- Job: carry the edge of a van's plywood floor across a side doorway, where people step and drag loads.
- Datum: x = 0 at the inner face of the body's aluminium side rail, positive inboard; y = 0 at the joint between two floor boards; z = 0 on top of the cross sleepers.
- Sleepers 50 wide lie under it at y = -22 and y = 758. The side rail, a 40 x 40 x 3 tube, runs beside it and also rests on a third sleeper at y = -822.
- The boards' underside is at z = 40. Their M6 screws come down at x = 24, y = ±69 and ±729.
- Room along y: from a hoop's leg at -802 to a wheel box at +798.
- Load: 1.5 kN on one foot, anywhere.
- Wet shoes and road damp.
- 40 a year.

Sleepers and floor leave exactly 40 of height, and the side rail is aluminium, so a sawn length of 40 x 40 x 3 tube in 6063-T6 fits between them and welds to sleepers and rail. An angle would be lighter, but it would twist under a foot at its free edge.

The front end overhangs the sleeper at -22, so there the weld hands the load to the side rail. Over that rail's 800 span, 1,500 x 800 / 4 = 300 N m; with a modulus of 5,100 mm³ that is 59 MPa if the rail works alone.

The tube is 1,596 long, so it supports both boards to their ends and stays clear of the hoop's leg. A 3 mm wall is thin for a lasting thread, so the top has four 9 mm holes, countersunk to 12, for M6 rivet nuts. They lie 4 off the tube's middle, where the boards' screws come down.

The part in build123d (millimetres):

```python
"""Floor ledger. Lies on the sleepers along a side rail, and carries the floor's edge across the doorway.
Drawn about the tube's middle, which is x = 20, y = 0, z = 20 from the brief's datum; X points outboard here, against the brief's x."""

from build123d import *

X, Y, Z = Vector(1, 0, 0), Vector(0, 1, 0), Vector(0, 0, 1)
HALF_WIDTH = 905
SKIN = 4
BOND = 0.15
RIVET_NUTS = {6: (9, 12, 13), 10: (13, 16, 18)}
SQUARE = (40, 40, 3)
HALF_TUBE = SQUARE[0] / 2
SIDE_RAIL_X = HALF_WIDTH - SKIN - BOND - HALF_TUBE
FLOOR_HALF = 857
FLOOR_FRONT = 474
FLOOR_LONG = 798
FLOOR_SCREW_YS = (-330, 330)
TAIL_SCREW_Y = 3010
LEDGER_X, LEDGER_SCREW_X = SIDE_RAIL_X - SQUARE[0], FLOOR_HALF - 20


def outline(points, radius=0):
    """A polygon as a sketch; a third number at a point is that corner's own radius."""
    if sum(a[0] * b[1] - a[1] * b[0] for a, b in zip(points, points[1:] + points[:1])) < 0:
        points = points[::-1]
    with BuildSketch() as sketch:
        Polygon(*[p[:2] for p in points], align=None)
        for p in points:
            if r := p[2] if len(p) > 2 else radius:
                fillet(sketch.vertices().sort_by_distance((p[0], p[1], 0))[0], r)
    return sketch.sketch


def rod(d, start, end):
    """A cylinder between two points."""
    start, end = Vector(start), Vector(end)
    return Solid.make_cylinder(d / 2, (end - start).length, Plane(start, z_dir=end - start))


def at(point, z=Z, x=None):
    """A place: where a piece's origin lies and where its Z and X point."""
    z = Vector(z).normalized()
    x = Vector(x) if x is not None else Y if abs(z.X) > 0.7 else X
    return Plane(point, x - z * x.dot(z), z).location


def turned(profile):
    """A piece of revolution about Z from its (r, z) outline."""
    section = Plane.XZ * outline(profile)
    with BuildPart() as part:
        revolve(section, Axis.Z)
    return part.part


def drilling(d, start, end, sink=0):
    """A hole; with sink, its start is countersunk to that diameter."""
    if not sink:
        return rod(d, start, end)
    long = (end - start).length
    return at(start, end - start) * turned([(0, 0), (sink / 2, 0), (d / 2, (sink - d) / 2), (d / 2, long), (0, long)])


def nut_hole(d, mouth, way):
    """The hole for a rivet nut in a tube's wall."""
    hole, head, _ = RIVET_NUTS[d]
    return hole, Vector(mouth), Vector(mouth) + way * 6, head


ACROSS = {"X": Plane.YZ, "Y": Plane.XZ, "Z": Plane.XY}
FLOOR_YS = [FLOOR_FRONT + FLOOR_LONG * (k + 0.5) for k in range(3)]
SCREW_ROW_YS = [*(y + v for y in FLOOR_YS for v in FLOOR_SCREW_YS), TAIL_SCREW_Y]
LEDGER_Y = FLOOR_FRONT + FLOOR_LONG
axis = "Y"
size = SQUARE
long = 2 * FLOOR_LONG
holes = [nut_hole(6, (LEDGER_SCREW_X - LEDGER_X, y - LEDGER_Y, HALF_TUBE), -Z) for y in SCREW_ROW_YS[:4]]
steel = False

wide, high, wall = size
with BuildPart() as part:
    with BuildSketch(ACROSS[axis]):
        if steel:
            RectangleRounded(wide, high, 2 * wall)
            RectangleRounded(wide - 2 * wall, high - 2 * wall, wall, mode=Mode.SUBTRACT)
        else:
            Rectangle(wide, high)
            Rectangle(wide - 2 * wall, high - 2 * wall, mode=Mode.SUBTRACT)
    extrude(amount=long / 2, both=True)
    if holes:
        add([drilling(*hole) for hole in holes], mode=Mode.SUBTRACT)

result = part.part
```
